This piece joins a 10 mm tube to a 5 mm cross axle, once as the knee of a small hopping leg and once as the root of its boom, so four are needed a year. Measured from the axle's centre, the hub on the axle is 25 mm wide with its spacers, which are faced to suit the fork, and sweeps a 14.1 mm radius, but between its two lugs, over the whole swing, it is cut back to an 8 mm radius; the axle has flats 4 mm apart from 12.25 to 16.25 mm on one side and nuts outside; the tube points straight away from the axle and starts 18.5 mm from it. Two 4 mm polyurethane cords in the hub, parallel to the axle and, at the ends of the swing, 10.5 mm out along the block's centre plane, must stop the swing when their near faces reach 2 mm from the block's centre plane, against 3 N m; the boom's tube also twists with 2.4 N m, and at the knee a plate is screwed on at 5.25 mm each side, 20.5 mm from the axle.

The axle stays in its hub, so the fork has to drop over it: both cheeks are open slots. The front one is 5.1 mm wide; the rear one is 4.1 mm and keys the axle's flats while the nuts are tightened. It is milled from aluminium 6061-T6.

The gap is 25 mm between 3.5 mm cheeks, and its floor at 14.5 mm clears the hub by 0.4 mm. On the floor stands a rib 4 mm thick and 12 mm wide, whose flanks meet the cords. At 3 N m it takes 3000/10.5 = 286 N, which bends its root to 286 × 4/32 = 36 MPa. That force runs across the slots, so it does not push the fork off the axle.

The tube sits 14 mm deep in a 10.05 mm socket. Two 0.8 mm slits free the jaws for an M3 screw. At 1.1 N m it pulls about 1830 N, and at 0.15 friction holds 2.7 N m of twist.

The model, in FreeCAD:

```python
"""Fork block. The shank's head and the boom's root: its slotted cheeks drop over an axle, and its rib runs between two buffers."""

import FreeCAD as App
import Part
from FreeCAD import Vector
from math import radians, tan

PITCH = {1.6: 0.35, 2: 0.4, 2.5: 0.45, 3: 0.5, 4: 0.7, 5: 0.8, 10: 1.5}
DRILL_POINT = 118
LEAD_IN = 0.3
BLOCK_W, BLOCK_D = 16, 20
SOCKET_D, SOCKET_DEPTH = 10.05, 14          # takes drawn tube at its largest
HOLE_D, HOLE_X, HOLE_Y, HOLE_ROWS = 2.5, 5.25, 7.5, (3, 12)
SLIT, CROSS_SLIT_AT, CROSS_SLIT_DEPTH = 0.8, 7.5, 9
KNEE_BLOCK_L = 32.5
FORK_W, FORK_GAP, FORK_FLOOR, FORK_ROOT, AXLE_SLOT = 32, 25, 14.5, 18, 5.1
KEY_SLOT = 4.1
KEY_SLOT_R = 1.25
RIB_T, RIB_W, RIB_TOP = 4, 12, 9            # on the fork's floor: its flanks strike the buffers, square to the axle's slots
X, Y, Z = Vector(1, 0, 0), Vector(0, 1, 0), Vector(0, 0, 1)


def point_of(d):
    return d / 2 / tan(radians(DRILL_POINT / 2))


def bore(kind, at, along, d, depth, blind=False, mouth=0):
    """Cutters for a hole that is drilled, tapped or bored; mouth is its 90 degree countersink."""
    at = Vector(*at)
    drill_d, drill_depth = d, depth
    if kind == "tapped":
        # Under a blind thread the drill goes two pitches further.
        drill_d = round(d - PITCH[d], 2)
        drill_depth = depth + 2 * PITCH[d] * blind
    cutters = [Part.makeCylinder(d / 2, depth, at, along)]
    if drill_depth > depth:
        cutters.append(Part.makeCylinder(drill_d / 2, drill_depth, at, along))
    if mouth:
        cutters.append(Part.makeCone(mouth / 2, d / 2, (mouth - d) / 2, at, along))
    if blind and kind in ("drilled", "tapped"):
        cutters.append(Part.makeCone(drill_d / 2, 0, point_of(drill_d), at + along * drill_depth, along))
    return cutters


def seat(kind, at, along, d, depth, blind=False):
    """A reamed or bored seat with its lead-in."""
    return bore(kind, at, along, d, depth, blind, d + 2 * LEAD_IN)


def round_ended(width, length):
    """A bar from -length up to a half round about the origin, in the XZ plane."""
    r = width / 2
    left, right = Vector(-r, 0, 0), Vector(r, 0, 0)
    low_right, low_left = Vector(r, 0, -length), Vector(-r, 0, -length)
    return Part.Face(Part.Wire([
        Part.Arc(left, Vector(0, 0, r), right).toShape(),
        Part.LineSegment(right, low_right).toShape(),
        Part.LineSegment(low_right, low_left).toShape(),
        Part.LineSegment(low_left, left).toShape(),
    ]))


def socket_bores(length, spare, spare_front):
    """The tube's end of the block, at z = -length: socket, pinch screw and spare holes (side in y, row; in front only the rows)."""
    first, second = (row - length for row in HOLE_ROWS)
    pinch = (BLOCK_W / 2, HOLE_Y, first)
    return [
        seat("bored", (0, 0, -length), Z, SOCKET_D, SOCKET_DEPTH, True),
        bore("tapped", pinch, X * -1, 3, BLOCK_W),
        bore("drilled", pinch, X * -1, 3.2, BLOCK_W / 2),
        *(bore("drilled", (BLOCK_W / 2, side * HOLE_Y, (first, second)[row]), X * -1, HOLE_D, BLOCK_W) for side, row in spare),
        *(bore("drilled", (side * HOLE_X, -BLOCK_D / 2, (first, second)[row]), Y, HOLE_D, 4, True) for row in spare_front for side in (-1, 1)),
    ]


def socket_slits(length):
    """Frees the socket's jaws: a slit along the tube and one across it."""
    return [
        Part.makeBox(SLIT, BLOCK_D / 2, CROSS_SLIT_AT, Vector(-SLIT / 2, 0, -length)),
        Part.makeBox(BLOCK_W, CROSS_SLIT_DEPTH, SLIT,
                     Vector(-BLOCK_W / 2, BLOCK_D / 2 - CROSS_SLIT_DEPTH, CROSS_SLIT_AT - length - SLIT / 2)),
    ]


PULLEY_SCREWS = [(side * HOLE_X, HOLE_ROWS[1] - KNEE_BLOCK_L) for side in (-1, 1)]
FORK_BLOCK_BORES = [*socket_bores(KNEE_BLOCK_L, [(1, 1), (-1, 0)], (0,)),
                    *(bore("tapped", (x, -BLOCK_D / 2, z), Y, 2.5, 4.7, True) for x, z in PULLEY_SCREWS)]

fork = round_ended(BLOCK_W, FORK_ROOT).translated(Vector(0, -FORK_W / 2, 0)).extrude(Y * FORK_W)
shank = Part.makeBox(BLOCK_W, BLOCK_D, KNEE_BLOCK_L, Vector(-BLOCK_W / 2, -BLOCK_D / 2, -KNEE_BLOCK_L))
block = fork.fuse(shank).removeSplitter()

gap = Part.makeBox(BLOCK_W, FORK_GAP, KNEE_BLOCK_L, Vector(-BLOCK_W / 2, -FORK_GAP / 2, -FORK_FLOOR))
rib = Part.makeBox(RIB_T, RIB_W, FORK_FLOOR - RIB_TOP, Vector(-RIB_T / 2, -RIB_W / 2, -FORK_FLOOR))
block = block.cut(gap).fuse(rib).removeSplitter()

# The axle's slot is in the cheek at -y, the key's slot in the one at +y.
axle_slot = round_ended(AXLE_SLOT, BLOCK_W).rotated(Vector(0, 0, 0), Y, 180).extrude(Y * (-FORK_W / 2))
key_slot = Part.makeBox(KEY_SLOT, FORK_W / 2, BLOCK_W, Vector(-KEY_SLOT / 2, 0, -AXLE_SLOT / 2))
corners = [e for e in key_slot.Edges if e.BoundBox.YLength > FORK_W / 4]
corners = [e for e in corners if e.BoundBox.XLength < 0.1 and e.BoundBox.ZLength < 0.1]
key_slot = key_slot.makeFillet(KEY_SLOT_R, corners)
block = block.cut(axle_slot).cut(key_slot)

for cutters in FORK_BLOCK_BORES:
    for cutter in cutters:
        block = block.cut(cutter)
for slit in socket_slits(KNEE_BLOCK_L):
    block = block.cut(slit)

result = block.removeSplitter()
Part.show(result)
```
